A delivery robot shows two animated eyes through windows in its front door, each window 186 × 388 mm in 2 mm sheet, with a 12 mm thick frame of 228 × 430 mm on the outside. A dark mask is needed behind each window, 50 a year, to close it round a display whose glass measures 162 × 275 mm and is pressed against the mask's back through a foam gasket; at least 130 × 210 mm of picture must show. From the window's centre, the outer frame offers M4 threads 105 mm to either side, at mid-height and 190 mm above and below, the display hangs on a bracket of its own, and rain strikes the front.

Since the bracket carries the display, the mask only has to stay flat and keep water out. A plate of 5052 aluminium, 2 mm thick, does that; it is laser-cut and powder-coated dark.

Its outline of 228 × 430 mm repeats the outer frame's. So it laps the door's window by 21 mm on all four sides, which is room for a bed of sealant and for the screws.

The opening is 146 × 236 mm, with 24 mm corners that suit an eye. The display's glass overlaps it by 8 mm at the sides and 19.5 mm at top and bottom, and the gasket seals on that border.

Six 4.5 mm holes match the frame's threads. The screws pass from behind through mask and door into the frame, so none shows outside, and they clamp the door's sheet between mask and frame.

The part in CadQuery (millimetres):

```python
"""Eye surround."""

import cadquery as cq

SHEET = 2
BEZEL_W = 228
BEZEL_H = 430
BEZEL_R = 10
EYE_W = 146
EYE_H = 236
EYE_R = 24
BEZEL_SCREW_X = 105
BEZEL_SCREW_Y = 190
CLEAR = {3: 3.4, 4: 4.5, 5: 5.5, 6: 6.6, 8: 9, 10: 11, 12: 13}
SIDES = (1, -1)


def four(x, y):
    return [(sx * x, sy * y) for sx in SIDES for sy in SIDES]


BEZEL_CORNERS, BEZEL_MIDDLES = four(BEZEL_SCREW_X, BEZEL_SCREW_Y), [(side * BEZEL_SCREW_X, 0) for side in SIDES]


def make_name_plate():
    return (
        cq.Workplane("XY")
        .rect(BEZEL_W, BEZEL_H)
        .extrude(SHEET)
        .edges("|Z")
        .fillet(BEZEL_R)
        .cut(
            cq.Workplane("XY")
            .pushPoints(BEZEL_CORNERS + BEZEL_MIDDLES)
            .circle(CLEAR[4] / 2)
            .extrude(SHEET)
        )
    )


# The display's own cover glass closes the opening, with no pane before it
eye = cq.Workplane("XY").rect(EYE_W, EYE_H).extrude(SHEET).edges("|Z").fillet(EYE_R)

result = make_name_plate().cut(eye)
```
